The juice bowl of a countertop juicer hangs on a rim that crosses the spindle's axis 203 mm above the counter and falls 5° forward, in a well of radius 67 mm plus 0.1 mm per mm of height with its floor at 141 mm, and also closes the rim's front notch, 51 mm wide narrowing to 43, 74 mm deep, down to the spout. A 22 mm tower rises round the spindle to 177 mm, beside it two sprung arms with barbs 15.5 mm from the axis at 160 mm, which should hold the bowl until it is pulled firmly. Over the tower's top turns the spindle's 27 mm skirt, down to 172 mm, or 169 mm when fruit presses it. At the back of the well two screw heads reach in to 80 mm from the axis at 185 mm, and two ribs stand 1 mm off the bowl. The bowl carries a filter of radius 83 mm, in front 88 mm over a width of 92 mm, at 193 mm, its floor at 167 mm with a 38.5 mm hole, and a 26 mm wide spout on a 3 mm rivet, 58 mm forward at 140.5 mm, whose 8.5 mm plug shuts the outlet 78 mm forward at 139 mm. It must hold 200 mL below the filter, show the level and rinse clean; 100,000 a year.

Showing the level calls for a clear plastic: SAN, moulded in a polished tool with 2 mm walls. The flange lies on the rim and runs down into a panel that fills the notch above the spout, which also keeps the bowl from turning.

The floor lies parallel to the rim, 50 mm below it, so it slopes 5° to the outlet and leaves about 244 mL under the filter, 9 mL of it in the bay behind the panel. A tube, 37 mm outside, rises to 178 mm, 1 mm above the tower, and keeps juice off the spindle. Two flats in its bore, 15 mm from the axis, give the barbs a 0.5 mm hold on 45° flanks, so a firm pull frees them.

A step at 193 mm carries the filter, with a small key against turning. Two lugs, 2.5 mm thick, leave the spout 0.3 mm a side, and the 8 mm outlet squeezes the plug.

CAD program (FreeCAD, mm):

```python
"""Collector."""

from math import radians, tan
import FreeCAD as App
import Part
from FreeCAD import Vector

X, Y, Z = Vector(1, 0, 0), Vector(0, 1, 0), Vector(0, 0, 1)

WALL = 2.5
THIN = 2
PLAY = 0.2
DRAFT = 1
FINE_DRAFT = 0.6
BODY_R, FLARE, BODY_TOP = 70, 0.1, 225  # radius at the counter, and its growth with height
TRIM = 1.2
NECK, BELLY = -3.6, -9  # the collector above and below its ledge
RIM_Z = 203
RIM_SLOPE = 5
RIM = App.Placement(Vector(0, 0, RIM_Z), App.Rotation(Y, RIM_SLOPE))
NOTCH_TOP, NOTCH_FOOT, NOTCH_DEPTH, SHOULDER_R, NOTCH_R = 25.5, 21.5, 74, 50, 21
DECK_Z = 141
TROUGH_X = 46
CLICK_Y = 15
CLICK_Z = 160
LIP_H, BOWL_DEPTH, LEDGE_Z, FILTER_R = 2.5, 52, 193, 83
TUBE_D, TUBE_Z = 37, 178
SPOUT_W = 26
SPOUT_TAIL, SPOUT_EAR, SPOUT_SWING = -9, 3, 20
SPOUT_AXIS = Vector(58, 0, 140.5)
SPOUT = App.Placement(SPOUT_AXIS, App.Rotation(Y, 15))
PLUG_X = 19.5
PLUG_Z = -3
OUTLET_D = 8
SHOULDER_D = 3
LUG_GAP = 0.3
OUTLET = (SPOUT * App.Placement(Vector(), App.Rotation(Y, -SPOUT_SWING))).multVec(Vector(PLUG_X, 0, PLUG_Z))
LUG_Y, LUG_HOLE = SPOUT_W / 2 + LUG_GAP + WALL, SHOULDER_D + PLAY


def slope(angle):
    return tan(radians(angle))


def radius(z, off=0):
    return BODY_R + FLARE * z + off


def prism(points, direction):
    """A solid pushed out from a closed outline."""
    return Part.Face(Part.makePolygon(points + points[:1])).extrude(direction)


def block(length, width, height, centre):
    """A box about its centre."""
    return Part.makeBox(length, width, height, centre - Vector(length / 2, width / 2, height / 2))


def turned(*corners):
    """A solid about Z from its (radius, height) corners."""
    points = [Vector(r, 0, z) for r, z in corners]
    return Part.Face(Part.makePolygon(points + points[:1])).revolve(Vector(), Z, 360)


def above(place, offset=0):
    """A block that fills the room above a plane."""
    room = Part.makeBox(600, 600, 300, Vector(-300, -300, offset))
    room.Placement = place
    return room


def post(d, root, tip, draft=DRAFT):
    """A boss or a cored hole along Z, d across at its tip and wider toward its root."""
    return turned((0, root), (d / 2 + abs(tip - root) * slope(draft), root), (d / 2, tip), (0, tip))


def seat(d, mouth, floor, lead=0.8):
    """A plain bore along Z for a part that is pressed in, with a lead-in at its mouth."""
    start = mouth + (lead if floor > mouth else -lead)
    return turned((0, mouth), (d / 2 + 0.4, mouth), (d / 2, start), (d / 2, floor), (0, floor))


def cone(off, low=0, high=BODY_TOP):
    """The body's cone, grown by off."""
    return Part.makeCone(radius(low, off), radius(high, off), high - low, Vector(0, 0, low))


def window(off, play=0):
    """All that lies above the sloping rim and in its U-shaped notch, grown by off."""
    half = [(NOTCH_FOOT + off - play, -NOTCH_DEPTH - off), (NOTCH_TOP + off - play, -off), (150, -off), (150, 60)]
    outline = half + [(-y, z) for y, z in half[::-1]]
    notch = prism([Vector(0, y, z) for y, z in outline], X * 150)
    long_edges = [e for e in notch.Edges if abs(e.CenterOfMass.x - 75) < 1]
    shoulders = [e for e in long_edges if abs(e.CenterOfMass.y) < 100 and abs(e.CenterOfMass.z + off) < 1]
    notch = notch.makeFillet(SHOULDER_R - off, shoulders)
    long_edges = [e for e in notch.Edges if abs(e.CenterOfMass.x - 75) < 1]
    feet = [e for e in long_edges if e.CenterOfMass.z < 1 - NOTCH_DEPTH - off]
    notch = notch.makeFillet(NOTCH_R + off, feet)
    notch.Placement = RIM
    trough = App.Placement(Vector(TROUGH_X, 0, DECK_Z), App.Rotation(Y, 75))
    top = Part.makeBox(300, 300, 60 + off, Vector(-150, -150, -off))
    top.Placement = RIM
    return notch.common(above(trough, -off)).fuse(top).removeSplitter()


def bowl(inset):
    """The collector's outside, or its inside: a stepped bowl whose flange runs down into a panel that fills the notch."""
    return (
        cone(TRIM - inset)
        .rotated(Vector(), Z, 180)  # keeps the cone's seam out of the panel
        .common(window(-1.4 * inset, 2 * PLAY))
        .fuse(cone(NECK - inset, LEDGE_Z - THIN + inset))
        .fuse(cone(BELLY - inset))
        .common(above(RIM, inset - BOWL_DEPTH))
    )


mouth = OUTLET.z - 1.1
outlet = Vector(OUTLET.x, 0, 0)

# lugs for the spout
lugs = block(31, 2 * LUG_Y, 16, SPOUT_AXIS + Vector(11, 0, 3.5))
lugs = lugs.makeFillet(3.9, [e for e in lugs.Edges if abs(e.tangentAt(e.FirstParameter).y) > 0.99])
lugs = (
    lugs.cut(block(60, 2 * (LUG_Y - WALL), 30, SPOUT_AXIS))
    .cut(Part.makeCylinder(LUG_HOLE / 2, 4 * LUG_Y, SPOUT_AXIS - Y * (2 * LUG_Y), Y))
    .common(cone(TRIM - 0.5))
)

# stop for the spout's tail
stop = block(THIN, 10, 5, SPOUT.multVec(Vector(SPOUT_TAIL, 0, SPOUT_EAR))).common(above(SPOUT, SPOUT_EAR + 0.1))

# the shaft's bore, with two ledges for the housing's arms
profile = [(CLICK_Y, 0), (CLICK_Y, -0.5), (CLICK_Y + THIN, -5), (CLICK_Y + THIN, THIN)]
ledge = prism([Vector(-TUBE_D, y, CLICK_Z + z) for y, z in profile], X * (2 * TUBE_D))
bore = (
    post(TUBE_D - 2 * THIN, DECK_Z, CLICK_Z, FINE_DRAFT)
    .fuse(post(TUBE_D - 2 * THIN, TUBE_Z, CLICK_Z, FINE_DRAFT))
    .cut(ledge)
    .cut(ledge.mirror(Vector(), Y))
)

collector = (
    bowl(0)
    .cut(above(RIM, LIP_H))
    .fuse(post(OUTLET_D + 6, mouth + 7, mouth).translated(outlet))
    .fuse(lugs)
    .fuse(stop)
    .cut(bowl(THIN))
    .fuse(post(TUBE_D, DECK_Z, TUBE_Z).common(bowl(1)))  # keeps the juice from the shaft
    .cut(bore)
    # outlet with a lip for the plug
    .cut(post(OUTLET_D + 2.5, mouth + 10, mouth + 1.5).translated(outlet))
    .cut(seat(OUTLET_D, mouth, mouth + 1.5).translated(outlet))
    # key for the filter
    .fuse(Part.makeBox(4, THIN, 2.5, Vector(-FILTER_R - 2, -THIN / 2, LEDGE_Z)))
    .removeSplitter()
)

result = collector
Part.show(result)
```
